Soft plastic tube of Ø4 mm comes off a coil and is drawn into a machine at 0.4 m/s; this piece leads it in. It is held in a 10.1 mm bore through a clamp block 30 mm long, by an M5 set screw at the block's middle, which is the datum. Further out it carries a plastic mouthpiece that reaches from 115 to 160 mm; the mouthpiece's bore is 10.1 mm and takes the pipe's last 20 mm, where an M4 set screw holds it 10 mm from the pipe's end. The tube can pull sideways at the mouthpiece with 15 N. Production takes 80 a year.

Tube runs through this piece all day, so its bore must stay smooth and free of rust: stainless tube, 10 mm outside to suit both bores, with a 1.5 mm wall. The 7 mm inside gives the plastic tube 3 mm of play, enough for its curl from the coil.

The pipe is 159 mm long. It starts 24 mm behind the datum, so it stands 9 mm out of the block on the machine side, and it ends 135 mm in front, 20 mm inside the mouthpiece.

Sideways pull acts up to 145 mm from the block's face: 15 × 145 = 2,200 N mm. With a section modulus of 75 mm³ that is 29 MPa, and the end moves about 0.2 mm. Sawing and deburring both ends is all the work; the set screws need no holes or flats.

The model, in CadQuery:

```python
"""Guide pipe. It is drawn along z from its end on the machine side, z = 0; the datum, the block's set screw, lies at z = 24."""

import cadquery as cq

PIPE_D = 10
PIPE_X = (-24, 135)

result = (
    cq.Workplane("XY")
    .circle(PIPE_D / 2)
    .circle(PIPE_D / 2 - 1.5)
    .extrude(PIPE_X[1] - PIPE_X[0])
)
```
